The 50/60 Hz slide switch of a lab compressor sits behind an upright slot, 46 × 11 mm, in a 1.2 mm mild steel panel, and needs a support that keeps its knob behind the panel's face, where nothing can knock it. The switch has a 37 × 13 mm plate with two M3 threads 30 mm apart along the slot; its knob, 6 mm long and 5.8 wide, stands 8 mm in front of the plate, slides 8 mm, and its screws are to be driven from outside through the slot. From the slot's centre there is room for 46 mm upward, where a socket's nut begins, and 17 mm to the panel's side bend; we build 300 units a year.

A hat section does this in one piece: two feet on the panel, two legs beside the slot and a bridge for the switch. It is laser-cut and bent from 1.2 mm DC01, the panel's own sheet, so it spot-welds easily and no screw shows on the face.

The bridge's outer face is 11 mm behind the panel. The knob reaches 8 mm forward from there, so its tip stays 3 mm behind the panel's rear face and 4.2 mm behind the front.

The legs are 47.6 mm apart inside and clear the 46 mm slot by 0.8 mm at each end. Both 3.4 mm screw holes lie within the slot's length, and a screwdriver goes straight in. The knob sweeps 14 mm, and its 16 × 7 mm window leaves 1 mm at each end and 0.6 mm at each side.

The feet end 43 mm from the centre, 3 mm short of the socket's nut. At 18 mm wide, the strip also stays clear of the side bend.

The part in build123d (millimetres):

```python
"""Switch bracket. Its origin is the slot's centre on the panel's rear face; x runs along the upright slot, z back from the panel."""

from build123d import *

THIN, THICK = 1.2, 2                          # the bracket's sheet, with inside bend radius = thickness; THICK only sets the cutters' depth
FOOT = 18
CLEAR_M3 = 3.4
SLIDE_SLOT = (46, 11)
SLIDE_PITCH = 30
SLIDE_DEPTH = 11
SLIDE_STROKE = 8


def turned(profile, flats=None, sides=6):
    """A profile of (diameter, z) revolved, from round bar or from bar with flats."""
    with BuildPart() as part:
        with BuildSketch(Plane.XZ):
            Polygon(*[(d / 2, z) for d, z in profile], align=None)
        revolve(axis=Axis.Z)
        if flats:
            with BuildSketch():
                RegularPolygon(flats / 2, sides, major_radius=False, rotation=45 * (sides == 4))
            extrude(amount=60, both=True, mode=Mode.INTERSECT)
    return part.part


def rod(d, z0, z1, bore=0):
    return turned([(bore, z0), (d, z0), (d, z1), (bore, z1)])


def slab(size, z0, z1, radius=0):
    with BuildPart() as part:
        with BuildSketch(Plane.XY.offset(z0)):
            RectangleRounded(*size, radius) if radius else Rectangle(*size)
        extrude(amount=z1 - z0)
    return part.part


def folded(points, t, width, radius=None):
    """A strip along y, folded to a middle line of (x, z)."""
    with BuildPart() as part:
        with BuildSketch(Plane.XZ):
            with BuildLine():
                FilletPolyline(*points, radius=(radius or t) + t / 2)
            trace(line_width=t)
        extrude(amount=width / 2, both=True)
    return part.part


def hat(half, height, t, width):
    """A hat section that stands on z = 0; half and height are to its outside."""
    x, z = half - t / 2, height - t / 2
    return folded([(-half - FOOT, t / 2), (-x, t / 2), (-x, z), (x, z), (x, t / 2), (half + FOOT, t / 2)], t, width)


def holes(d, places, depth=THICK + 0.5):
    """Cutters through a sheet, at places on it."""
    return [(p if isinstance(p, Location) else Pos(*p)) * rod(d, -depth, depth) for p in places]


SIDES = (-1, 1)

with BuildPart() as bracket:
    add(hat(SLIDE_SLOT[0] / 2 + 2, SLIDE_DEPTH, THIN, 18))
    add(holes(CLEAR_M3, [(s * SLIDE_PITCH / 2, 0, SLIDE_DEPTH) for s in SIDES]), mode=Mode.SUBTRACT)
    add(slab((SLIDE_STROKE + 8, 7), THIN * 2, SLIDE_DEPTH), mode=Mode.SUBTRACT)

result = bracket.part
```
